The rear cover of a prosthetic shin is held at both sides by a fastener that stays visible and is undone at each service. Distances are from the shin's middle plane.

- The shin has an 8 mm hole, with a flat seat 20.4 mm across, 32 mm out.
- The cover's ear lies inside. It holds a brass M4 insert, 4 mm long, with its outer end 24 mm out.
- Damper leads swing past as far as 18.5 mm out; nothing may touch them.
- Trousers slide over the outside, so the head may stand no more than 2.5 mm proud.
- Sweat and rain. The load is only the cover's own weight and knocks.
- 1,200 a year.

One turned shoulder screw does the whole job. Type 303 stainless turns freely and resists sweat, though less well than 304.

The shank is 7.9 mm across and 8 mm long, the distance from the shin's seat to the insert. It locates the cover in the 8 mm hole, and the ear pulls up against its shoulder instead of bending outward. The M4 thread is 5 mm long and ends 19 mm from the middle, 0.5 mm short of the leads. Behind its relief groove, about 3 mm of thread engages, enough for a cover.

The head is 20 mm across, which fills the seat, and only 1.5 mm thick with a broken edge, so that cloth slides over it. A hexagon socket would still have room, as it can run on into the shank, but it must be broached. Two 1.5 mm holes, 14 mm apart, need only a drill, and take a pin driver instead.

CAD program (CadQuery, mm):

```python
"""Side disc. The M4 shoulder screw that holds the rear cover.
Z points outward from the shin's seat, which is 32 mm from the shin's middle plane."""

import cadquery as cq

EDGE = 0.4  # broken edge of the head
EAR_Y = 20
EAR_WALL = 4
DISC_SEAT_Y = 32
DISC_D, DISC_THICK, DISC_SHANK_D, DISC_THREAD_LENGTH, DISC_KEY_R = 20, 1.5, 8, 5, 7


def relief(thread, pitch):
    """The groove that a thread ends in: width, root diameter."""
    return max(1.5 * pitch, 1), thread - 1.4 * pitch


def screw_outside(thread, length, head_d, head):
    """A flat-headed screw from its tip; the head bears at z = 0."""
    return [(thread / 2 - 0.5, -length), (thread / 2, 0.5 - length), (thread / 2, 0), (head_d / 2, 0), (head_d / 2, head - EDGE), (head_d / 2 - EDGE, head)]


DISC_SHOULDER = EAR_Y + EAR_WALL - DISC_SEAT_Y
DISC_TIP = DISC_SHOULDER - DISC_THREAD_LENGTH
RELIEF_WIDTH, RELIEF_D = relief(4, 0.7)
DISC_OUTSIDE = [
    (1.5, DISC_TIP),
    (2, DISC_TIP + 0.5),
    (2, DISC_SHOULDER - RELIEF_WIDTH),
    (RELIEF_D / 2, DISC_SHOULDER - RELIEF_WIDTH),
    (RELIEF_D / 2, DISC_SHOULDER),
    *screw_outside(DISC_SHANK_D - 0.1, -DISC_SHOULDER, DISC_D, DISC_THICK),
]

disc = (
    cq.Workplane("XZ")
    .polyline([(0, DISC_TIP), *DISC_OUTSIDE, (0, DISC_THICK)])
    .close()
    .revolve(360, (0, 0, 0), (0, 1, 0))
    .faces(">Z")
    .workplane(origin=(0, 0, DISC_THICK))
    .pushPoints([(-DISC_KEY_R, 0), (DISC_KEY_R, 0)])
    .hole(1.5, DISC_THICK)  # for a pin driver
)

result = disc
```
